The outer half of a robot's upper arm must hold the elbow joint on both sides of its servo. The servo belongs to the forearm.

From the elbow's axis, and from the middle of the joint:

- Servo horn: face 25 mm to one side, four M3 threads on a 14 mm circle, and a centre screw that is fitted last, through this part.
- Other side: a flanged ball bearing, 8 mm outside, flange 9.5 x 0.9 mm. It goes in from the servo's side, against a face 25 mm from the middle.
- The inner half of the arm ends in a flat face 64 mm from the axis, with four M3 nuts at ±6 mm in height and ±17 mm across.
- The forearm's parts at the joint reach 42 mm from the axis. The forearm never comes closer than 40° to this part's length.
- Worst load: the servo stalls at 3.92 N m.

Three a year; dusty rooms.

Both sides of the joint must stay parallel and in line, so I make them the cheeks of one U, laser cut from 2 mm 5052 and bent twice. The inside is 50 mm wide. The web's outer face is 64 mm from the axis, and its inner face leaves 20 mm beyond the forearm's swing.

One cheek has four 3.4 mm holes for the horn and a 6.5 mm hole in the middle for the centre screw. The other has a reamed 7.99 mm seat, into which the bearing is pressed up to its flange.

The cheeks are 25 mm wide with round ends. At stall all the torque enters through the horn's cheek: 3920 N mm over 2 x 25² / 6 = 208 mm³ is 19 MPa. Each horn screw carries 3920 / (4 x 7) = 140 N. Two 2.4 mm holes pass through each cheek as well, and raise the 19 MPa to 21 there.

The part in build123d (millimetres):

```python
"""Elbow fork. z is the elbow's axis, with the middle of the joint at z = 19.5; x runs from the axis to the web, and y is the height."""

import math
from build123d import *

SHEET = 2
M3_CLEAR = 3.4
BEARING_PRESS = 0.01                                # N7
HORN_FACE = 44.5
HORN_CIRCLE = 14
HORN_CENTRE = 6.5
HORN_CROSS = [(HORN_CIRCLE / 2 * math.cos(k * math.pi / 2), HORN_CIRCLE / 2 * math.sin(k * math.pi / 2)) for k in range(4)]
IDLE_CHEEK, CHEEK_W = -5.5, 25
IDLE_BEARING = (3, 8, 4, 4.5, 9.5, 0.9)             # F693; bore, outside, width, over the inner ring, flange and its thickness
IDLE_SEAT = IDLE_BEARING[1] - BEARING_PRESS
JOINT_MID = (HORN_FACE + IDLE_CHEEK) / 2
SHOULDER_FORK = 46
ELBOW_FORK = 64
FORK_MARK_X, FORK_MARK_Y, FORK_MARK = (SHOULDER_FORK - 12, ELBOW_FORK - 26), 5, 2.4
FORK_SCREWS = [(y, JOINT_MID + z) for y in (-6, 6) for z in (-17, 17)]


def rods(points, way, d, length, mode=Mode.ADD):
    """Cylinders that start at the points and run along way."""
    with Locations(*[Plane(p, z_dir=way) for p in points]):
        Cylinder(d / 2, length, align=(Align.CENTER, Align.CENTER, Align.MIN), mode=mode)


def holes(points, way, d, depth):
    rods(points, way, d, depth, Mode.SUBTRACT)


def outline(points, corner=0):
    """A face from its corners; a third number is that corner's own radius."""
    face = Face(Wire.make_polygon([p[:2] for p in points]))
    face = face if face.normal_at().Z > 0 else Face(Wire.make_polygon([p[:2] for p in points[::-1]]))
    for p in points:
        if radius := p[2] if len(p) > 2 else corner:
            face = face.fillet_2d(radius, [min(face.vertices(), key=lambda v: math.hypot(v.X - p[0], v.Y - p[1]))])
    return face


def folded(points, t):
    """The section of a bent sheet: one face runs through the points, the metal lies on its left."""
    ways = [(Vector(b) - Vector(a)).normalized() for a, b in zip(points, points[1:])]
    near, far = [], []
    for p, a, b in zip(points, [ways[0], *ways], [*ways, ways[-1]]):
        turn, shift = a.cross(b).Z, Vector(-a.Y - b.Y, a.X + b.X) * (t / (1 + a.dot(b)))
        radii = (0, 0) if abs(turn) < 1e-9 else (2 * t, t) if turn > 0 else (t, 2 * t)
        near.append((*p, radii[0]))
        far.append((p[0] + shift.X, p[1] + shift.Y, radii[1]))
    return outline(near + far[::-1])


def along_y(face, y0, y1, mode=Mode.ADD):
    """Extrudes a face that is drawn in x and z."""
    extrude(Plane.XZ.offset(-y0) * face, amount=y1 - y0, dir=(0, 1, 0), mode=mode)


def along_z(face, z0, z1, mode=Mode.ADD):
    extrude(Plane.XY.offset(z0) * face, amount=z1 - z0, dir=(0, 0, 1), mode=mode)


X = Vector(1, 0, 0)
Z = Vector(0, 0, 1)


def horn_holes(pattern, centre=(0, 0), clear=M3_CLEAR, middle=HORN_CENTRE):
    with BuildSketch() as cut:
        with Locations(centre):
            Circle(middle / 2)
            with Locations(*pattern):
                Circle(clear / 2)
    return cut.sketch


length = ELBOW_FORK
web_holes = M3_CLEAR
mark_x = FORK_MARK_X[1]

low, high, r = IDLE_CHEEK - SHEET, HORN_FACE + SHEET, CHEEK_W / 2
with BuildPart() as piece:
    along_y(folded([(-r, low), (length, low), (length, high), (-r, high)], SHEET), -r, r)
    with BuildSketch() as side:
        with Locations((length, 0)):
            SlotCenterToCenter(2 * length, CHEEK_W)
    along_z(side.sketch, low, high, Mode.INTERSECT)
    along_z(horn_holes(HORN_CROSS), HORN_FACE, high, Mode.SUBTRACT)
    holes([(0, 0, low)], Z, IDLE_SEAT, SHEET)
    holes([(length, y, z) for y, z in FORK_SCREWS], -X, web_holes, SHEET)
    holes([(mark_x, s * FORK_MARK_Y, low) for s in (-1, 1)], Z, FORK_MARK, high - low)

result = piece.part
```
